Two spinning brushes fling dirty water sideways out of a scrubber's deck. At each end of the deck a flexible skirt has to hold it back, so that it stays in the path of the squeegee behind.

The skirt goes on the outer face of the deck's end lip. The lip is upright, 210 mm long, and reaches from 36 to 80 above the floor. It has two M5 threads, 170 apart and 52 above the floor, and a 20 mm high clamping strip covers the skirt there.

Those heights hold with new brushes. As they wear and the floor dips, the deck sinks by up to 30; over a bump it rises by 15. The skirt must give way without folding inward under the brushes, and slide on wet stone with detergent. Yearly need: 600.

A straight skirt would buckle either way when the deck sinks 30 mm, and inward it would meet the brushes. I give this one a lead: it hangs upright behind the clamping strip, then flares outward at 45 degrees over its lowest 26 mm. When the deck comes down the edge slides out.

The material is 3 mm natural rubber sheet, which bends easily and stands water and mild detergent. It is cut flat from uncured sheet and vulcanised on a flared form, with an inside radius of 25, so there is no sharp crease to crack.

The blade is as long as the lip, 210. Its top lies 70 above the floor, 18 over the screws and within the lip, and its edge just touches the floor with new brushes. Two 5.5 holes, 170 apart, take the M5 screws. When the deck rises over a bump, the edge leaves the floor for that moment.

The model, in CadQuery:

```python
"""Side blade."""

import math
import cadquery as cq

CLEAR = {3: 3.4, 4: 4.5, 5: 5.5, 6: 6.6, 8: 9}  # ISO 273 medium
DECK_SIDE_L = 210
SKIRT_T = 3
SKIRT_SCREW_Z = 52
SIDE_SCREW_PITCH = 170


def make_side_blade():
    """It flares outward to the floor, and keeps the water in the squeegee's path.

    Its origin is midway between the screws, 52 above the floor, on the face that lies against the lip; Y points up and Z outward.
    """
    r = 25  # inside radius of the bend
    bend_y = 26 - SKIRT_SCREW_Z
    inner_y = bend_y + SKIRT_T * math.tan(math.radians(22.5))
    d = SKIRT_T / math.sqrt(2)
    section = [
        (-SKIRT_SCREW_Z, 26),
        (bend_y, 0),
        (18, 0),
        (18, SKIRT_T),
        (inner_y, SKIRT_T),
        (-SKIRT_SCREW_Z + d, 26 + d),
    ]
    return (
        cq.Workplane("YZ")
        .polyline(section)
        .close()
        .extrude(DECK_SIDE_L / 2, both=True)
        .edges(cq.selectors.NearestToPointSelector((0, inner_y, SKIRT_T)))
        .fillet(r)
        .edges(cq.selectors.NearestToPointSelector((0, bend_y, 0)))
        .fillet(r + SKIRT_T)
        .faces("<Z")
        .workplane(origin=(0, 0, 0))
        .rarray(SIDE_SCREW_PITCH, 1, 2, 1)
        .hole(CLEAR[5])
    )


result = make_side_blade()
```
